One shaft turns both lifting pinions of a gantry, so that its two masts rise together. All positions are from the shaft's middle.

- A gearbox with a 35 mm hollow output, 140 mm long, sits in the middle and drives through a 10 x 8 x 100 key. A 16 mm wide set collar holds it on each side.
- Bearing rings with a 30 mm bore lie from 357 to 392 mm on each side, with their balls at 378 mm. They must locate the shaft endways, and their corners are chamfered by 1.1 mm.
- Pinions with a 30 mm bore lie from 420 to 480 mm, on 8 x 7 x 50 keys centred at 450 mm.

Each pinion loads the shaft with 2.6 kN at 460 mm, and the gearbox delivers 176 N m in all. The shaft turns at 19 rpm in either direction, in damp air. We build 20 a year.

Bright C45 bar of 35 mm already fits the gearbox and collars, so the middle stays as drawn. Only the ends are turned down to 30 mm, from 357 mm outward. The shoulders left there stand against the bearing rings and locate the shaft without any circlip grooves.

The pinions overhang their bearings by 82 mm: 2.6 kN x 82 mm = 213 N m, or 80 MPa in the 30 mm section. That moment runs on past the shoulders, and it reverses with every turn, so each shoulder has a 1 mm fillet, which the ring's 1.1 mm chamfer clears.

The shaft is 964 mm long and ends 2 mm outside each pinion. All three key seats are closed and lie in line, so the keyways of both pinions face the same way. The diameters are 0.03 mm under size to slide into their hubs. Zinc plating keeps off rust.

CAD program (CadQuery, mm):

```python
"""Lift shaft."""

import cadquery as cq

PX = (1, 0, 0)
PZ = (0, 0, 1)
KEYS = {25: (8, 7, 4), 30: (8, 7, 4), 35: (10, 8, 5)}
SLIP = 0.03  # taken off a shaft that slides into its hubs
BEARER_Y = 378
INSERT_ENDS, INSERT_MID = (2, 37), 16  # a bearing unit's turning ring, from the unit's back
LIFT_BORE = 35
MAST_Y = 460
RACK_W = 40
PINION_HUB_L = 20
LIFT_SHAFT_L, LIFT_END_D = 2 * MAST_Y + RACK_W + 4, 30
LIFT_FILLET = 1
PILLOW_Y = BEARER_Y + INSERT_MID
BOTH = (-1, 1)  # left and right, or near and far


def turned(profile):
    """A closed profile of (diameter, z), revolved about z."""
    points = [(d / 2, z) for d, z in profile]
    return cq.Workplane("XZ").polyline(points).close().revolve(360, (0, 0, 0), (0, 1, 0))


def steps(start, *lands, edge=1, inside=False):
    """The (diameter, z) outline of a stepped shaft or bore from lands (diameter, end), with a lead-in chamfer at each end."""
    out, lead = [], 2 * edge if inside else -2 * edge
    for d, end in lands:
        out += [(d, start), (d, end)]
        start = end
    (d0, z0), (d1, z1) = out[0], out[-1]
    return [(d0 + lead, z0), (d0, z0 + edge), *out[1:-1], (d1, z1 - edge), (d1 + lead, z1)]


def solid(outline):
    """Closes a shaft's outline along its axis."""
    return [(0, outline[0][1]), *outline, (0, outline[-1][1])]


def keyseats(d, seats):
    """Closed seats (middle, length) on the +x side of a shaft along z."""
    width, height, depth = KEYS[d]
    outline = cq.Workplane(cq.Plane((d / 2 - depth, 0, 0), PZ, PX))
    for middle, length in seats:
        outline = outline.pushPoints([(middle, 0)]).slot2D(length + 0.2, width)
    return outline.extrude(height)


LONG_KEY = 50
LIFT_KEY = 100
SHOULDER_Y, SHOULDER_EDGE = PILLOW_Y - INSERT_ENDS[1], 0.5
LIFT_SHAFT = steps(-LIFT_SHAFT_L / 2, (LIFT_END_D - SLIP, -SHOULDER_Y), (LIFT_BORE - SLIP, SHOULDER_Y), (LIFT_END_D - SLIP, LIFT_SHAFT_L / 2))
PINION_KEYS, WORM_WHEEL_KEYS = [(s * (MAST_Y - PINION_HUB_L / 2), LONG_KEY) for s in BOTH], [(0, LIFT_KEY)]

result = (
    turned(solid(LIFT_SHAFT))
    .edges("%CIRCLE")
    .edges(cq.selectors.RadiusNthSelector(-1))
    .chamfer(SHOULDER_EDGE)
    .edges("%CIRCLE")
    .filter(lambda e: abs(e.Center().z) < SHOULDER_Y + 0.1)
    .edges(cq.selectors.RadiusNthSelector(0))
    .fillet(LIFT_FILLET)
    .cut(keyseats(LIFT_BORE, WORM_WHEEL_KEYS))
    .cut(keyseats(LIFT_END_D, PINION_KEYS))
)
```
